At the engine end of a drone's fogger, a 28.575 mm stainless neck must be held in the middle of two thin sleeves: a jacket, 73 mm outside and 72.1 mm inside, which ends against this piece, and a shield with an 84.1 mm bore, which passes over it. The aircraft grips the shield, so the engine head, carburettors and control box, about 2 kg centred some 100 mm beyond, hang through this piece. Cooling air must enter the jacket here, and the holes through which it leaves the jacket at the far end open 905 mm² in all. It gets hot and vibrates. One fogger per aircraft, 100 a year.

A perforated disc holds all three tubes at once and leaves the air a way in. It centres the neck and the shield by their fit. The jacket only butts against its flat face, so it must be set with an even 5.4 mm of disc showing all round, and tacked, before the shield goes on. It is laser-cut from 1.52 mm 304 sheet, which welds to the stainless neck and sleeves.

The outside is 83.9 mm and the hole 28.8 mm, each with 0.1 mm all round for assembly before welding. Eight 16 mm holes lie on a 50.8 mm circle. Together they open 1,608 mm², well above the 905 mm² further on, so the disc doesn't throttle the air. Their outer edges reach 66.8 mm diameter and so stay inside the jacket, whose end has unbroken metal to be welded to.

Between neighbouring holes 3.4 mm remains, and 3 mm between them and the centre hole. These webs carry the overhung engine, so they need a vibration test.

The part in FreeCAD (millimetres):

```python
"""Head spider."""

import FreeCAD as App
import Part
from FreeCAD import Vector

SHIELD_D = 85
SHIELD_T = 0.46
JACKET_D, SPIDER_T = 73, 1.52
MIXER_D = 28.575


def ring(outside, inside, z0, z1):
    outer = Part.makeCylinder(outside / 2, z1 - z0, Vector(0, 0, z0))
    inner = Part.makeCylinder(inside / 2, z1 - z0 + 2, Vector(0, 0, z0 - 1))
    return outer.cut(inner)


hole = MIXER_D
vent_circle = (MIXER_D + JACKET_D) / 2
vent = 16
count = 8

disc = ring(SHIELD_D - 2 * SHIELD_T - 0.2, hole + 0.2, 0, SPIDER_T)
vent_hole = Part.makeCylinder(vent / 2, SPIDER_T + 2, Vector(vent_circle / 2, 0, -1))
for i in range(count):
    disc = disc.cut(vent_hole.rotated(Vector(0, 0, 0), Vector(0, 0, 1), i * 360 / count))

result = disc
Part.show(result)
```
